One jaw of a gripper needs a pin that does two jobs: it is the hinge for a link, and its front end is what an inductive switch looks for, out in chips and coolant mist. The jaw is 26.9 mm wide, with a 3.985 mm hole right through, countersunk at 90° to 6 mm on both faces, and a 6 mm fork in the middle, where a link 5.85 mm thick with a 4.03 mm eye loads the pin with up to 1,850 N. Measured from the jaw's front face, the target must stand 3.2 mm out, and the other end must not pass the rear face; 600 a year.

The switch and the mist settle the material. Stainless 420 is magnetic, so an inductive switch sees it well, and it can be hardened for the link and still resists rust. It is turned, hardened and ground.

The shank is 4 mm, a press fit of 0.015 mm in the jaw, so the pin cannot turn and all the wear stays between it and the link's 4.03 mm eye. The load shears it in two planes at 925 / 12.6 = 73 MPa.

The head is 4.6 mm, only a little wider than the shank. A short 45° cone under it seats in the jaw's countersink, which stops the press at the right depth and sets the target 3.2 mm out. The head's rim is rounded to 1.3 mm, and the far end has a small lead-in for pressing. Centre holes at both ends hold the pin for grinding. They are 60° cones, 1.4 mm wide at the mouth, so that a grinder's 60° centre bears on their flanks, and a 0.63 mm pilot leaves its tip free. In plain 90° cones, 0.7 mm deep, the centre would bear only on its tip.

The model, in FreeCAD:

```python
"""Jaw pin. Its head seats in the jaw's countersink, and is the target for an inductive switch."""

import math

import FreeCAD as App
import Part
from FreeCAD import Vector

LEAD = 0.3  # lead-in of holes and pins
LUG_GAP = 27
JAW_W = LUG_GAP - 0.1
TARGET_D, TARGET_R, TARGET_SINK, CENTRE_D = 4.6, 1.3, 6, 1.4  # head of a jaw pin
CENTRE_PILOT_D, CENTRE_PILOT_L = 0.63, 0.9  # leaves the tip of the grinder's centre free
TARGET_SHORT = 3.2
PIN_D = 4


def turned(wire):
    """A solid of revolution about Z from a closed wire in the XZ plane."""
    return Part.Face(wire).revolve(Vector(0, 0, 0), Vector(0, 0, 1), 360)


def centre_hole(d, pilot, length):
    """The room of a 60 degree centre hole, from z = 0 down: cone, pilot and its 120 degree point."""
    cone = (d - pilot) / 2 * 3**0.5
    depth = cone + length
    outline = [(0, 0), (d / 2, 0), (pilot / 2, -cone), (pilot / 2, pilot / 2 / 3**0.5 - depth), (0, -depth), (0, 0)]
    return turned(Part.makePolygon([Vector(x, 0, z) for x, z in outline]))


height = TARGET_SHORT

r, head = PIN_D / 2, TARGET_D / 2
outline = [
    (head - TARGET_R, height),
    (0, height),
    (0, -JAW_W),
    (r - LEAD, -JAW_W),
    (r, LEAD - JAW_W),
    (r, r - TARGET_SINK / 2),
    (head, head - TARGET_SINK / 2),
    (head, height - TARGET_R),
]
points = [Vector(x, 0, z) for x, z in outline]
bulge = TARGET_R * (1 - math.sqrt(0.5))
rounding = Part.Arc(points[-1], Vector(head - bulge, 0, height - bulge), points[0]).toShape()
pin = turned(Part.Wire(Part.makePolygon(points).Edges + [rounding]))

hole = centre_hole(CENTRE_D, CENTRE_PILOT_D, CENTRE_PILOT_L)
pin = pin.cut(hole.translated(Vector(0, 0, height)))
pin = pin.cut(hole.rotated(Vector(0, 0, 0), Vector(1, 0, 0), 180).translated(Vector(0, 0, -JAW_W)))

result = pin
Part.show(result)
```
